Needed: the long member of a robot's forearm, between two metal collars that are bonded into its ends. The harness runs inside.

- Datum: the face of the elbow-side collar. The wrist-side collar's face is 410.5 mm away, parallel and on the same axis.
- From each face a sleeve of 79.7 mm diameter reaches 35 mm into the member. The adhesive needs 0.1 to 0.2 mm all round.
- The wrist-side face is 86 mm in diameter, and the member must not stand proud of it.
- Bending: 120 N·m in use, 200 at worst. At 120 N·m one end may move no more than 0.3 mm against the other.
- Weight here loads the shoulder and elbow, so keep it low.
- It is visible, and is wiped down in a welding shop.
- 300 a year.

Stiffness decides the wall, not strength. An 80 mm bore gives the adhesive its 0.15 mm, and leaves up to 3 mm of wall inside the 86 mm limit.

With aluminium and 120 N·m along the whole length, a 3 mm wall bends by M L² / (2 E I) = 0.22 mm. A 2 mm wall would give 0.34 and miss the limit. A 2.5 mm wall would pass with 0.27 and save 0.15 kg, but lie 0.5 mm under the edge of the wrist-side face; 3 mm is flush there, and keeps a quarter of the limit in hand. At 200 N·m the stress is only 13 MPa.

Steel of the same section would be nearly three times as heavy. So it is drawn 6061-T6 tube, 86 × 3, sawn, faced square to 410.5 mm and anodised against wear and cleaning. It has no holes or steps: the collars carry all fastenings, and the bore needs no machining if it is drawn closely enough. The adhesive's 0.1 to 0.2 mm allows a bore of 79.9 to 80.1 mm. That is closer than drawn tube of this size is usually sold, so the order must state it, and both ends are gauged before bonding. The order also sets 86 mm as the most for the outside: the usual tolerance runs to both sides, and could leave the tube proud of the wrist-side face.

The part in CadQuery (millimetres):

```python
"""Forearm tube."""

import cadquery as cq

FOREARM = 570
FORE_D, FORE_WALL = 86, 3
WRIST_FLARE = 8
COLLAR_LIP = 2.5
BEND_OUT = 67
MEDIUM_BAND = 15
SMALL_BRANCH, SMALL_BAND = 55, 12
FORE_LENGTH = FOREARM - BEND_OUT - MEDIUM_BAND - SMALL_BRANCH - SMALL_BAND - COLLAR_LIP - WRIST_FLARE
d = FORE_D
bore = FORE_D - 2 * FORE_WALL
length = FORE_LENGTH

result = cq.Workplane("XY").circle(d / 2).circle(bore / 2).extrude(length)
```
